Between a robot's roll reducer and its forearm goes a hub that turns ±180°. Distances run forward from the reducer's output face, which is 62 mm across with eight M4 threads on a 46 mm circle. The reducer's fixed case, 74 mm across, ends 3 mm behind that face, and the fixed housing round it, 136 mm across, ends 9 mm behind. The forearm's seat is at 19 mm: a 90 mm bore, 5 mm deep, with eight M5 clearance holes at (±10, ±56) and (±56, ±10) mm and a 4 mm dowel hole at 55 mm radius, 45° up on the right. A 19 mm liner tube for wires passes along the axis, and is set in the hub with retaining compound. The housing has a 5 mm wide zero notch on its right. Torque peaks at 50 N m, and tilting load is 70 N m at rest and up to 190 in motion. 300 a year.

Tilt loads the small screw circle most: 4 × 190 / (8 × 0.046) = 2.1 kN for each M4, well inside the preload of a class 12.9 screw. Their heads sink 9 mm from the front, which leaves 14 mm of grip.

The part is round about one axis, so it is turned from 6061 bar, light at the root of the forearm. A 62 mm recess, 2 mm deep, centres it on the output. A 78 mm recess behind that clears the fixed case by 2 mm all round, and the rim reaches back to leave a 2 mm seam to the housing.

In front, a 90 mm spigot 4 mm high centres the forearm, and eight M5 threads, 14 mm deep, suit aluminium. The dowel hole makes the forearm return to the same angle. A notch in the back rim faces the housing's at zero, so a 5 mm key sets the axis.

The part in build123d (millimetres):

```python
"""Roll hub. X runs to the right, Y forward along the axis and Z up; the reducer's output face lies at y = 123."""

import math
from typing import NamedTuple
from build123d import *

COARSE = {3: 0.5, 4: 0.7, 5: 0.8, 6: 1, 8: 1.25, 10: 1.5, 16: 2}
LEAD_IN = 0.5  # chamfer of bored holes
DRILL_POINT = 140
SLIP = 0.02  # comes off a spigot's radius
MARK = dict(d=5, depth=4, kind="notch")  # zero marks: at an axis's zero a 5 mm key enters the notches on both sides of its seam
DOWEL = dict(d=4, depth=5.5, kind="reamed")


class Holes(NamedTuple):
    """Like holes in the face that looks toward side; spots are in the two other coordinates."""
    side: str
    level: float
    spots: list
    d: float
    depth: float
    kind: str = "through"  # or tapped, tapped through (no pilot beyond the thread), reamed, bored (with a lead-in), seat (flat-bottomed), cored, notch (from spot to spot)
    fine: float = 0

    @property
    def pitch(self):
        return self.fine or COARSE[self.d]

    @property
    def floor(self):
        return self.level - int(self.side[0] + "1") * self.depth

    @property
    def pilot(self):
        """Diameter and depth of the drill that goes before a tap or a reamer."""
        if self.kind == "reamed":
            return self.d - (0.2 if self.d < 13 else 0.5), self.depth + 1.5
        return round(self.d - self.pitch + 0.01, 1), self.depth + 3 * self.pitch


class Reducer(NamedTuple):
    """Reducer with its own output bearing: the flange seats on z = 0, the output looks up."""
    name: str
    ratio: float
    od: float
    flange: float  # thickness; negative if it lies under the seat
    body: float
    depth: float
    top: float
    out_d: float
    out_z: float
    bore: float
    case_screws: tuple  # circle, count, thread
    out_screws: tuple
    grams: tuple  # case, output, input


def ring(pcd, count, start=None, centre=(0, 0)):
    """Spots on a circle; they straddle the first axis unless start gives an angle."""
    return [polar(pcd / 2, (180 / count if start is None else start) + k * 360 / count, centre) for k in range(count)]


def polar(radius, angle, centre=(0, 0)):
    return centre[0] + radius * math.cos(math.radians(angle)), centre[1] + radius * math.sin(math.radians(angle))


def corners(wide, high, centre=(0, 0)):
    return [(centre[0] + i * wide / 2, centre[1] + j * high / 2) for i, j in ((1, 1), (-1, 1), (-1, -1), (1, -1))]


ROLL_GEAR = Reducer("strain wave reducer, hollow-shaft unit 20, 50 to 1, 25 N m", 50, 95, 8, 74, 25.5, 18, 62, 21, 26, (84, 12, 3), (46, 8, 4), (780, 290, 260))
ROLL_Y = (51, 114)
ROLL_MARK = Holes("+Y", ROLL_Y[1], [(62, 0), (73, 0)], **MARK)
HUB_Y, HUB_R, HUB_SPIGOT = (116, 142, 146), 66, 90
HUB_HOLES = Holes("+Y", HUB_Y[2], ring(*ROLL_GEAR.out_screws[:2]), 4.5, 23)
HUB_SEATS = Holes("+Y", HUB_Y[2], HUB_HOLES.spots, 8, 9, "seat")
HUB_TAPS = Holes("+Y", HUB_Y[1], corners(20, 112) + corners(112, 20), 5, 14, "tapped")
HUB_DOWEL, HUB_MARK = Holes("+Y", HUB_Y[1], [polar(55, 45)], **DOWEL), Holes("-Y", HUB_Y[0], ROLL_MARK.spots, **MARK)
LINER_D = 19


def spot(axis, level, u=0, v=0):
    return Vector({"X": (level, u, v), "Y": (u, level, v), "Z": (u, v, level)}[axis[-1]])


def site(side, level, u=0, v=0):
    """The plane at a spot of a face that looks toward side."""
    return Plane(spot(side, level, u, v), x_dir=spot(side, 0, 1, 0), z_dir=spot(side, int(side[0] + "1")))


def across(axis, level):
    return Plane(spot(axis, level), x_dir=spot(axis, 0, 1, 0), z_dir=spot(axis, -1 if axis == "Y" else 1))


def outline(points):
    """A polygon; a third number rounds that corner."""
    turn = sum(a[0] * b[1] - a[1] * b[0] for a, b in zip(points, points[1:] + points[:1]))
    with BuildSketch() as sketch:
        Polygon(*[p[:2] for p in (points if turn > 0 else points[::-1])], align=None)
        for p in points:
            if len(p) > 2 and p[2]:
                fillet(sketch.vertices().sort_by_distance((*p[:2], 0))[0], p[2])
    return sketch.face()


def pad(axis, sketch, start, end, mode=Mode.ADD):
    """Extrudes a sketch along an axis, between two levels."""
    return extrude(across(axis, start) * sketch, amount=end - start, dir=spot(axis, 1), mode=mode)


def pocket(axis, sketch, start, end):
    pad(axis, sketch, start, end, Mode.SUBTRACT)


def turned(axis, profile, centre=(0, 0), mode=Mode.ADD):
    """Revolves (radius, level) points about an axis through centre."""
    plane = site("+" + axis, 0, *centre)
    return revolve(plane.location * (Plane.XZ * outline(profile)), Axis(plane.origin, plane.z_dir), mode=mode)


def drilled(*patterns):
    for h in patterns:
        r = h.d / 2
        wall = [(r + LEAD_IN, 0), (r, -LEAD_IN), (r, -h.depth)] if h.kind == "bored" else [(r, 0), (r, -h.depth)]
        end = [(0, -h.depth)]
        if h.kind in ("tapped", "reamed"):
            d, deep = h.pilot
            end = [(d / 2, -h.depth), (d / 2, -deep), (0, -deep - d / 2 / math.tan(math.radians(DRILL_POINT / 2)))]
        tool = turned("Z", [(0, 0), *wall, *end], mode=Mode.PRIVATE)
        with Locations(*seats(h)):
            add(tool, mode=Mode.SUBTRACT)


def slot(start, end, width):
    with BuildSketch() as sketch:
        SlotCenterPoint((Vector(start) + Vector(end)) / 2, end, width)
    return sketch.face()


def notched(*marks):
    for h in marks:
        pocket(h.side[1], slot(*h.spots, h.d), h.level, h.floor)


def seats(holes, above=0):
    return [site(holes.side, holes.level, *p).offset(above).location for p in holes.spots]


def roll_hub_blank():
    (back, face, nose), spigot, pilot, seat = HUB_Y, HUB_SPIGOT / 2 - SLIP, ROLL_GEAR.out_d / 2, HUB_HOLES.floor
    with BuildPart() as blank:
        turned("Y", [(39, back), (HUB_R, back), (HUB_R + 1, back + 1), (HUB_R - 1, face), (spigot, face), (spigot, nose - 1), (spigot - 1, nose), (LINER_D / 2 + 0.5, nose),
                     (LINER_D / 2, nose - 0.5), (LINER_D / 2, seat), (pilot, seat), (pilot, seat - 1.5), (pilot + 0.5, seat - 2), (39, seat - 2)])
    return blank.part


with BuildPart() as hub:
    add(roll_hub_blank())
    drilled(HUB_HOLES, HUB_SEATS, HUB_TAPS, HUB_DOWEL)
    notched(HUB_MARK)

result = hub.part
```
